Each shoulder of a small robot is driven by a servo inside the torso. This part fixes the servo to the torso's back wall. Datum: centre of the mounting area on the wall; x along the wall's height, y outward to the arm, z away from the wall.

- Servo: case 40.3 x 20 mm, centred at x 0, z 19, shaft pointing to +y. Its ears span 53.6 along x and are 18.5 wide, with 4.5 mm holes on 48 x 10. Their inner face lies at y 12.
- Wall: M3 screws come through from behind at x ±15, y 0. A rim 1.6 mm high surrounds the mounting area and locates the part; it measures 58.4 mm along x and 24.4 mm along y inside.
- The shaft sits 10 mm off the case's middle and must be uppermost on both sides of the robot.
- Room: 35 mm from the wall.
- Torque: 0.94 N m stalled. A 15 N knock on the fist, 142 mm from the shaft axis, also tilts the servo with 2.1 N m, in any direction across the shaft.
- Two are needed a year, one for each side.

One piece can serve both shoulders if it is symmetrical end to end: turned round, it puts the shaft uppermost on the other side. So the foot is 58 x 24 mm, with equal posts at both ends and 41 mm between them for the case.

The foot is 8.8 mm thick. This leaves 0.2 mm under the case and enough depth for two M3 inserts from below.

The knock matters more than the stall. Tilting the ears across their width, 2.1 N m pulls about 70 N on each of the two worst ear screws, while a stall puts only 0.94 / 0.049 = 19 N on each end. The posts are therefore 8 mm thick at the top and spread to 14 mm at the foot, on the side away from the ears. Each holds two M3 inserts, 49 mm from the pair opposite.

The two wall screws are pulled hardest. With the fist straight out from the wall, the knock acts 19 + 142 = 161 mm from it and tips the foot with 15 x 0.161 = 2.4 N m. The foot bears on its edge, 11.5 mm from the screws, so each takes 2.4 / (2 x 0.0115) = about 105 N. Round an insert 4 mm across and 5 mm long that is 1.7 MPa in shear, which PLA carries easily.

PLA, printed on the foot, with six perimeters round the inserts.

CAD program (build123d, mm):

```python
"""Shoulder cradle. Holds a shoulder servo by its ears; the same piece serves both sides"""

from build123d import *

PLAY = 0.2  # gap under the servo's case
LEAD = 0.5  # lead-in chamfer
INSERT_D = 4
INSERT_HOLE = 6.5
INSERT_LEAD = 0.3
SERVO_W = 20
EAR_GAUGE = 10
SERVO_POCKET = 41
SERVO_SCREW_PITCH = 49
POST_T, POST_W = 8.5, 19  # cradle posts under the ears
TORSO_D = 44
BACK_T = 3
BACK_Y = TORSO_D / 2 - BACK_T
CRADLE_L, CRADLE_W, CRADLE_POST, CRADLE_SCREW_X = SERVO_POCKET + 2 * POST_T, 24, 8, 15
ON = (Align.CENTER, Align.CENTER, Align.MIN)
UNDER = (Align.CENTER, Align.CENTER, Align.MAX)
DOWN = (0, 0, -1)
BACK = (0, 1, 0)
PLUS_X = (1, 0, 0)
SIDES = (-1, 1)


def facing(point, way):
    """A place on a face whose z points out of that face."""
    return Plane(point, x_dir=BACK if way[0] else PLUS_X, z_dir=way).location


EAR_SCREWS = [(a * SERVO_SCREW_PITCH / 2, b * EAR_GAUGE / 2) for a in SIDES for b in SIDES]
EAR_INSERTS = [facing((x, CRADLE_W / 2, BACK_Y + y), BACK) for x, y in EAR_SCREWS]
FOOT_INSERTS = [facing((a * CRADLE_SCREW_X, 0, 0), DOWN) for a in SIDES]


def bore(spots, d, depth, lead=0.0):
    """Holes that go in from the faces at spots, with a chamfer at the mouth."""
    with Locations(*spots):
        Cylinder(d / 2, depth, align=UNDER, mode=Mode.SUBTRACT)
        if lead:
            Cone(d / 2, d / 2 + lead, lead, align=UNDER, mode=Mode.SUBTRACT)


def insert_holes(spots, depth=INSERT_HOLE):
    bore(spots, INSERT_D, depth, INSERT_LEAD)


floor = BACK_Y - SERVO_W / 2 - PLAY
with BuildPart() as cradle:
    Box(CRADLE_L, CRADLE_W, floor, align=ON)
    with BuildSketch(Plane.YZ):
        Polygon((CRADLE_W / 2, floor), (CRADLE_W / 2, BACK_Y + POST_W / 2), (CRADLE_W / 2 - CRADLE_POST, BACK_Y + POST_W / 2), (-2, floor), align=None)
    extrude(amount=CRADLE_L / 2, both=True)
    with Locations((0, 0, floor)):
        Box(SERVO_POCKET, CRADLE_W, 2 * BACK_Y, align=ON, mode=Mode.SUBTRACT)
    chamfer(cradle.edges().group_by(Axis.Z)[-1].filter_by(Axis.Y) + cradle.edges().group_by(Axis.Z)[0], LEAD)
    insert_holes(EAR_INSERTS, CRADLE_POST)
    insert_holes(FOOT_INSERTS)

result = cradle.part
```
